Design the upright that carries the clamping head of a seam welder. Datum: centre of its foot plate's upper face, y pointing away from the table. The table axis is at y = -410, and parts up to 600 mm across turn there. A horizontal head, 120 mm wide, is welded on at 815 mm height. Clamping pushes the head up with 1,560 N on the table axis, and the tip should rise no more than about 0.3 mm from your part's bending. A swing arm with a 20 kg load hangs on the right side near the top.

Three cables enter from behind, 785 mm up and 32 mm apart, through M20x1.5 glands. They run down under cover and leave through the foot. Two 8 mm air hoses come down too and leave to the right, near the bottom. 150 a year.

Bending decides the section, and the cables want it hollow. Square tube serves both and offers flat walls for the head, the arm's pad and the glands. I use 120 x 120 x 5 in S235, sawn to 815 mm.

The moment is 1,560 N × 410 mm = 640 N m. Stress is only 7.8 MPa in the plain tube and about 12 MPa across the gland holes, which take half the back wall's width; what counts is the slope at the top, 0.0005 rad, which lifts the tip 0.0005 × 410 = 0.2 mm. An 80 mm tube of the same wall would give over 0.7 mm. The front face stays 350 mm from the table axis, 50 mm clear of the largest part.

The hoses leave by an 80 x 26 mm slot in the right wall, near the bending's neutral line, so it costs little strength. The gland holes are tapped straight into the 5 mm wall, over three turns of thread, so no nut has to be held inside.

CAD program (CadQuery, mm):

```python
"""Column."""

import cadquery as cq

TOP_Z = 600
TOP_SEAT = 1
SEAT_Z = TOP_Z - TOP_SEAT
COLUMN = 120
COLUMN_T = 5
COLUMN_R = 8
COLUMN_TOP = 1550
COLUMN_FOOT = (220, 150, 16)
COLUMN_Z = SEAT_Z + COLUMN_FOOT[2]
HOSE_SLOT_AT, HOSE_SLOT = (12, 62), (80, 26)
GROMMET_X = (-32, 0, 32)
GLAND = (20, 1.5)
GLAND_Z = 1400


def square_tube(length):
    bore = (
        cq.Workplane("XY")
        .rect(COLUMN - 2 * COLUMN_T, COLUMN - 2 * COLUMN_T)
        .extrude(length)
        .edges("|Z")
        .fillet(COLUMN_R - COLUMN_T)
    )
    return (
        cq.Workplane("XY")
        .rect(COLUMN, COLUMN)
        .extrude(length)
        .edges("|Z")
        .fillet(COLUMN_R)
        .cut(bore)
    )


COLUMN_L = COLUMN_TOP - COLUMN - COLUMN_Z


def make_column():
    hose_slot = (
        cq.Workplane("YZ", origin=(COLUMN / 2, 0, 0))
        .center(*HOSE_SLOT_AT)
        .slot2D(*HOSE_SLOT, angle=90)
        .extrude(-COLUMN_T)
    )
    glands = (
        cq.Workplane("XZ", origin=(0, COLUMN / 2, GLAND_Z - COLUMN_Z))
        .pushPoints([(x, 0) for x in GROMMET_X])
        .circle(GLAND[0] / 2)
        .extrude(COLUMN_T)
    )
    return square_tube(COLUMN_L).cut(hose_slot).cut(glands)


result = make_column()
```
